A signal lamp stands on a slotted aluminium post at the rear edge of a robot's table. This part joins post and table.

- Post: 30 x 30 mm, 524 mm long, with an M8 thread in the middle of its lower end.
- Table: flat aluminium top with two M6 threads, 25 mm to the left and right of the post's axis. The table's rear edge is 16 mm behind that axis.
- The part must lie flat on the table, and the post must come off with it as one unit from above.
- Load: somebody catches the lamp with 50 N, 750 mm above the table.
- Dry hall; 100 a year.

The knock gives 50 N x 0.75 m = 37.5 N m. Across the short side the foot tips over an edge 15 mm from its screws, so they hold 2,500 N between them, an easy load for two M6.

A piece of 30 x 12 mm flat bar in 6061-T6, sawn to 66 mm and drilled, is enough. At 30 mm deep it matches the post and stays 1 mm inside the table's edge.

The M8 screw comes from below, its head sunk flush so that the foot lies flat. Two 6.6 mm holes at ±25 mm take the M6 screws from above, just outside the post, where a key reaches them.

With 2,500 N in the middle of a 50 mm span, the section beside the countersink sees at most about 110 MPa, under half the alloy's yield.

The part in CadQuery (millimetres):

```python
"""Lamp foot."""

import cadquery as cq

CLEAR = {2: 2.4, 3: 3.4, 4: 4.5, 5: 5.5, 6: 6.6, 8: 9}
SUNK_HEAD = 2.24
LAMP_FOOT, LAMP_FOOT_SCREW = (66, 30, 12), 25

result = (
    cq.Workplane("XY")
    .box(*LAMP_FOOT, centered=(True, True, False))
    .faces("<Z")
    .workplane(origin=(0, 0, 0))
    .cskHole(CLEAR[8], SUNK_HEAD * 8, 90)
    .pushPoints([(-LAMP_FOOT_SCREW, 0), (LAMP_FOOT_SCREW, 0)])
    .hole(CLEAR[6])
)
```
